Behind a smoked panel, 42 lamps on a circuit board must show as separate bars with no light leaking between them. Datum: panel centre, on the panel's underside. The part drops into a recess 104.3 by 88.3 with a ledge 2.5 wide, 1.6 below the datum, and the board's face lies 7.6 below the datum. The board's screw holes, for 2.2 screws, are at (±43, 34), (±43, -36) and (0, -20). Four seven-segment figures, 8.8 by 16, stand 16 apart at y = 23, with a colon between the middle two. Three lamps are at y = 5, 10 apart. Nine follow an arc of radius 60 whose lowest point is (0, -12), 7 degrees apart. A diffusing film, 68 by 50 by 0.25, is centred on (0, 10). Five touch springs, 10.6 across, pass through at (±39, -20.5), (±26.5, -33.5) and (0, -33.5). 30,000 a year.

Light leaks wherever a wall stops short, so every lamp gets a closed well from the board to the film. The part is one black ABS moulding: a plate 1.6 mm thick with wells reaching down to 7.5 mm, 0.1 mm above the board. Measured at the board, segment windows are 5.4 by 1.6 mm, those on the arc 4.4 by 1.6 mm, and the rest 2.6 by 1.6 mm. Half a degree of draft lets all the cores pull the same way. Inside each figure the block is cored out, so it does not sink. Between the colon's two wells a solid block would be 5.4 mm thick and sink, so it has a core too, 3.2 mm square and 5.9 mm deep from below, which leaves walls of 1.1 mm to the colon's wells and 1.2 mm to the figures'. The film lies in a recess of its own depth, which keeps the top flush for the panel. Five bosses carry the board, so lamps and wells are located by one part. The springs pass through 11.4 mm holes. The plate is 0.6 mm short at its top edge to leave room for the gate's stub.

The model, in build123d:

```python
"""Light mask."""

import math
from functools import cache
from build123d import *

DRAFT = 0.5
SMALL_BOSS_D = 4.6
SMALL_PILOT_D = 1.75
PANEL_W = 104
PANEL_H = 88
PANEL_R = 1.5
KEYS = ((-39, -20.5), (-26.5, -33.5), (0, -33.5), (26.5, -33.5), (39, -20.5))  # mode, plus, power, minus, heat
MASK_T = 1.6
WELL_H = 5.9
BOARD_GAP = 6
DIFFUSER_W, DIFFUSER_H, DIFFUSER_T, DIFFUSER_AT = 68, 50, 0.25, 10
FIGURE_AT, FIGURE_PITCH, FIGURE_W, FIGURE_H, SEGMENT_W, SEGMENT_L = 23, 16, 8.8, 16, 1.6, 5.4
LEVELS, LEVEL_R, LEVEL_AT, LEVEL_STEP, LEVEL_L = 9, 60, -12, 7, 4.4
MODE_LAMPS, LAMP_W = ((-10, 5), (0, 5), (10, 5)), 2.6
SPRING_D = 10.6
CONTROL_HOLES = ((-43, 34), (43, 34), (-43, -36), (43, -36), (0, -20))


def sin(degrees):
    return math.sin(math.radians(degrees))


def cos(degrees):
    return math.cos(math.radians(degrees))


def tan(degrees):
    return math.tan(math.radians(degrees))


def post(d, height, draft=DRAFT):
    """A drafted round that starts d across on z = 0 and narrows along +z, or along -z if the height is negative."""
    cone = Solid.make_cone(d / 2, d / 2 - abs(height) * tan(draft), abs(height))
    return cone if height > 0 else cone.rotate(Axis.X, 180)


def outline(corners):
    """A face through corners (x, y) or (x, y, radius)."""
    with BuildSketch(mode=Mode.PRIVATE) as sketch:
        with BuildLine():
            Polyline(*[c[:2] for c in corners], close=True)
        make_face()
        for x, y, radius in (c for c in corners if len(c) == 3):
            fillet(sketch.vertices().sort_by_distance((x, y, 0))[0], radius)
    face = sketch.face()
    return face if face.normal_at().Z > 0 else -face


def rounded(w, h, r):
    return [(w / 2, -h / 2, r), (w / 2, h / 2, r), (-w / 2, h / 2, r), (-w / 2, -h / 2, r)]


def sector(inner, outer, start, end):
    with BuildSketch(mode=Mode.PRIVATE) as sketch:
        with BuildLine():
            outside, inside = CenterArc((0, 0), outer, start, end - start), CenterArc((0, 0), inner, start, end - start)
            Line(outside @ 0, inside @ 0)
            Line(outside @ 1, inside @ 1)
        make_face()
    return sketch.face()


FIGURES = [((k - 1.5) * FIGURE_PITCH, FIGURE_AT) for k in range(4)]
SEGMENTS = [(0, FIGURE_H / 2, 0), (FIGURE_W / 2, FIGURE_H / 4, 90), (FIGURE_W / 2, -FIGURE_H / 4, 90), (0, -FIGURE_H / 2, 0),
            (-FIGURE_W / 2, -FIGURE_H / 4, 90), (-FIGURE_W / 2, FIGURE_H / 4, 90), (0, 0, 0)]
FIGURE_LAMPS = [[(fx + x, fy + y, turn) for x, y, turn in SEGMENTS] for fx, fy in FIGURES]
COLON_LAMPS = [(0, FIGURE_AT + side * FIGURE_H / 4, 90) for side in (1, -1)]
LEVEL_LAMPS = [(LEVEL_R * sin(a), LEVEL_AT + LEVEL_R * (1 - cos(a)), a) for a in ((k - (LEVELS - 1) / 2) * LEVEL_STEP for k in range(LEVELS))]
MASK_WALL, GATE_ROOM = 1.1, 0.6


def diffuser_recess():
    return Solid.extrude(Pos(0, DIFFUSER_AT) * outline(rounded(DIFFUSER_W + 0.6, DIFFUSER_H + 0.6, 2)), (0, 0, -DIFFUSER_T))


@cache
def make_light_mask():
    windows = [(lamp, SEGMENT_L) for figure in FIGURE_LAMPS for lamp in figure] + [(lamp, LEVEL_L) for lamp in LEVEL_LAMPS]
    windows += [(lamp, LAMP_W) for lamp in COLON_LAMPS + [(x, y, 0) for x, y in MODE_LAMPS]]
    underside, rim = Plane.XY.offset(-MASK_T), SEGMENT_W + 2 * MASK_WALL
    with BuildPart() as mask:  # a well closes round each lamp, from the board up to the diffuser
        with BuildSketch():
            with Locations((0, -GATE_ROOM / 2)):
                RectangleRounded(PANEL_W, PANEL_H - GATE_ROOM, PANEL_R)
            with Locations(*KEYS):
                Circle(SPRING_D / 2 + 0.4, mode=Mode.SUBTRACT)
        extrude(amount=-MASK_T)
        with BuildSketch(underside):
            with Locations(*FIGURES):
                Rectangle(FIGURE_W + rim, FIGURE_H + rim)
            with Locations((0, FIGURE_AT)):
                Rectangle(FIGURE_PITCH - FIGURE_W, FIGURE_H / 2 + LAMP_W + 2 * MASK_WALL)
            with Locations(*MODE_LAMPS):
                Rectangle(LAMP_W + 2 * MASK_WALL, rim)
            with Locations((0, LEVEL_AT + LEVEL_R)):
                add(sector(LEVEL_R - rim / 2, LEVEL_R + rim / 2, -90 - LEVELS * LEVEL_STEP / 2, -90 + LEVELS * LEVEL_STEP / 2))
        extrude(amount=WELL_H, dir=(0, 0, -1), taper=DRAFT)
        foot = -MASK_T - WELL_H
        pockets = [Pos(x, y, foot) * Rot(0, 0, turn) * Face.make_rect(length, SEGMENT_W) for (x, y, turn), length in windows]
        add([Solid.extrude_taper(face, (0, 0, -foot), DRAFT) for face in pockets], mode=Mode.SUBTRACT)
        pockets = [Pos(x, y + side * FIGURE_H / 4, foot) * Face.make_rect(FIGURE_W - rim, FIGURE_H / 2 - rim) for x, y in FIGURES for side in (1, -1)]
        core = FIGURE_H / 2 - LAMP_W - 2 * MASK_WALL  # between the colon's two wells, where a solid block would sink
        pockets.append(Pos(0, FIGURE_AT, foot) * Face.make_rect(core, core))
        add([Solid.extrude_taper(face, (0, 0, WELL_H), DRAFT) for face in pockets], mode=Mode.SUBTRACT)
        with Locations(*[(x, y, -MASK_T - BOARD_GAP) for x, y in CONTROL_HOLES]):
            add(post(SMALL_BOSS_D, BOARD_GAP + 0.2, -DRAFT))
            add(post(SMALL_PILOT_D, BOARD_GAP), mode=Mode.SUBTRACT)
        add(diffuser_recess(), mode=Mode.SUBTRACT)
    return mask.part


result = make_light_mask()
```
